Between the air trough of an ionizing bar and its electronics, one part must close the trough, seat a 7 kV contact strip and hold both in the case. From the bar's middle and emitter face, the trough's rim is 12 mm back, with a groove all round, 1.4 mm wide and 2.7 mm deep, 7.6 mm off the mid-plane, and at its ends 1.6 mm wide, 148.6 mm from the middle; nozzles at −139, −79, −19, 41 and 101 mm each bring a 1.5 mm O-ring on a 5.1 mm root, 12 mm back, and a terminal that presses a 3 mm wide tongue of the 7 x 0.3 mm strip, which lies 16.7 mm back under an insulating cover. The case is 18.8 mm wide inside, with side windows 7 mm wide at 0 and ±110 mm, from 13.95 to 16.5 mm back, and a bulkhead at −156 mm, from 19 mm back; air at 0.5 MPa lifts the part and pushes it at the bulkhead with 25 N, loose wires pass at −153 mm, plastic must be V-0, and 10,000 are needed yearly.

Air at 0.5 MPa lies on one side of this part and 7 kV on the other, so it is an insulating plate: PC-ABS V0, injection moulded with its seal bores, seats and clips in one piece.

- **Tongue:** 1.1 mm thick and 2.55 mm long, it leaves 0.15 mm for epoxy in the trough's groove, and 0.25 mm on each face at the groove's wider ends. The air pulls 0.5 MPa x 7.6 mm = 3.8 N on each millimetre, or 0.75 MPa on two glued faces.
- **Seal sleeves:** 7.55 mm bores squeeze the O-rings by 18%. They start 1.5 mm ahead of the rim, because the rings sit level with it.
- **Strip seat:** ledges carry 1.1 mm of each edge of the strip. Between them a duct 4.8 mm wide and 2.7 mm deep lets the tongues bend. Two pins locate the strip.
- **Nose:** a 2 mm rib at the far end takes the 25 N to the bulkhead.
- **Clips:** six sloped ones catch about 0.5 mm in the case's windows. Two hooked ones hold the wires.

CAD program (CadQuery, mm):

```python
"""Manifold lid. Closes the trough, takes the nozzles' rear seals and carries the contact strip"""

import cadquery as cq

DRAFT = 1
WALL = 2
PLAY = 0.1
HALF = 11.5
PITCH = 60
FIRST_NOZZLE = -139
NOZZLES = [FIRST_NOZZLE + PITCH * i for i in range(5)]
COVER_T = 0.5
RIM, SKIRT = 12, HALF - COVER_T - PLAY
ROOM_HALF = 9.5
BULKHEAD_X = 156
CLIPS, CLIP_W, CLIP_H = (-110, 0, 110), 6, 2
RIB, ROOT_R = 1.2, 0.6
WIRE_X, WIRE_Z, WIRE_CLIP, WIRE_CLIP_H = -153.4, 2.2, (4.4, 9), 4
SUPPLY_BORE, SENSE_BORE, WIRE_MOUTH = 2.1, 1.6, (0.3, 1.3)  # the clips are close on their bundles; the mouth, between these offsets, takes one wire at a time
MANIFOLD_END = 152
LID_HALF, LID_TOP, LID_RIM, SLEEVE_BORE, SLEEVE_END, PARTITION_T = 9.2, 14, 17, 7.55, 10.5, 1.8
SLEEVE_TOP, PARTITION_TOP, PARTITION_HALF, DUCT_HALF = LID_TOP + 0.6, LID_RIM + PARTITION_T, 8, 2.4
AIR_SEAM, AIR_SEAM_DEPTH, LIVE_SEAM, BOND = (7.6, 9), 2.7, (4.8, 6.8), 0.15  # two glued grooves, between these half widths
TROUGH_RUN, LID_RUN = MANIFOLD_END - SKIRT, MANIFOLD_END - LID_HALF  # how much further out their ends lie than their sides
NOSE_TOP = 22
STRIP_T = 0.3
STRIP_W = 7
STRIP_PINS = (-109, 71)
PIN_D = 2
TONGUE_ROOT = 15


def level(z):
    """The level plane at z."""
    return cq.Workplane("XY", origin=(0, 0, z))


def row(places):
    return [(x, 0) for x in places]


def rounded(length, width, radius):
    return cq.Sketch().rect(length, width).vertices().fillet(radius).reset()


def oblong(run, half):
    """One of the outlines that run round the manifold, one inside the other."""
    return rounded(2 * (run + half), 2 * half, max(half - 3.5, 1))


def seam(top, depth, run, halves, gap=0):
    """A groove round the manifold or, less the gap for glue, its tongue. The groove is wider at its ends."""
    slack = 0 if gap else PLAY
    outer = level(top).placeSketch(oblong(run + slack, halves[1] - gap)).extrude(-depth, taper=DRAFT)
    inner = level(top).placeSketch(oblong(run - slack, halves[0] + gap)).extrude(-depth, taper=-DRAFT)
    return outer.cut(inner)


bed = LID_RIM - STRIP_T
outline = rounded(2 * MANIFOLD_END, 2 * LID_HALF, 4)
lid = level(LID_TOP).placeSketch(outline).extrude(RIM - LID_TOP, taper=DRAFT)
lid = lid.union(level(LID_TOP).placeSketch(outline).extrude(PARTITION_TOP - LID_TOP, taper=DRAFT))

# Seat for the partition, ledges that clamp the strip's edges, the duct under its tongues, and the groove round it
for half, top, floor in ((PARTITION_HALF, PARTITION_TOP, LID_RIM), (sum(LIVE_SEAM) / 2, LID_RIM, bed), (DUCT_HALF, bed, LID_TOP)):
    lid = lid.cut(level(top).placeSketch(oblong(LID_RUN + PLAY, half)).extrude(floor - top, taper=DRAFT))
lid = lid.cut(seam(LID_RIM, LID_RIM - LID_TOP, LID_RUN, LIVE_SEAM))

# Tongue for the trough's groove, and the seal sleeves
lid = lid.union(seam(RIM, AIR_SEAM_DEPTH - BOND, TROUGH_RUN, AIR_SEAM, BOND))
lid = lid.union(
    level(RIM).pushPoints(row(NOZZLES)).circle(SLEEVE_BORE / 2 + 1.5).extrude(SLEEVE_END - RIM, taper=DRAFT)
)
sleeve_ends = cq.Workplane(cq.Plane(origin=(0, 0, SLEEVE_END), xDir=(1, 0, 0), normal=(0, 0, -1)))
lid = (
    lid.copyWorkplane(sleeve_ends)
    .pushPoints(row(NOZZLES))
    .cskHole(SLEEVE_BORE, SLEEVE_BORE + 0.7, 50, depth=SLEEVE_TOP - SLEEVE_END)
)

# Ribs under the strip, two with pins
lid = lid.union(
    level(LID_TOP).pushPoints(row([x + TONGUE_ROOT + 2 for x in NOZZLES])).rect(RIB, STRIP_W).extrude(bed - LID_TOP)
)
lid = lid.union(level(LID_TOP).pushPoints(row(STRIP_PINS)).rect(PIN_D + 0.6, STRIP_W).extrude(bed - LID_TOP))
lid = lid.union(level(bed).pushPoints(row(STRIP_PINS)).circle(PIN_D / 2).extrude(1, taper=3))

# Nose that takes the air's thrust to the case's bulkhead
nose_end = 0.9 - MANIFOLD_END
lid = lid.union(
    level(LID_TOP)
    .center((nose_end - BULKHEAD_X) / 2, 0)
    .rect(nose_end + BULKHEAD_X, WALL)
    .extrude(NOSE_TOP - LID_TOP, taper=DRAFT)
)

# A hooked clip at each side of the nose, for the supply and the sense wires: they take the pull off the plugs and keep the wires from the bulkhead
hooks = rounded(*WIRE_CLIP, ROOT_R)
for way, bore in ((-1, SUPPLY_BORE), (1, SENSE_BORE)):
    hooks = (
        hooks.push([(0, way * WIRE_Z)])
        .circle(bore / 2, mode="s")
        .reset()
        .push([(sum(WIRE_MOUTH) / 2, way * (WIRE_Z + LID_HALF / 2))])
        .rect(WIRE_MOUTH[1] - WIRE_MOUTH[0], LID_HALF, mode="s")
        .reset()
    )
lid = lid.union(
    cq.Workplane("XY", origin=(WIRE_X, 0, LID_TOP)).placeSketch(hooks).extrude(WIRE_CLIP_H, taper=0.6)
)

for x in CLIPS:
    for side in (1, -1):
        outline = [(LID_HALF - 0.5, 0), (ROOM_HALF + 0.45, 0), (ROOM_HALF + 0.45, 0.4), (LID_HALF - 0.2, CLIP_H), (LID_HALF - 0.5, CLIP_H)]
        lid = lid.union(
            cq.Workplane("YZ", origin=(x - CLIP_W / 2, 0, 0))
            .polyline([(side * y, LID_TOP + z) for y, z in outline])
            .close()
            .extrude(CLIP_W)
        )

result = lid
```
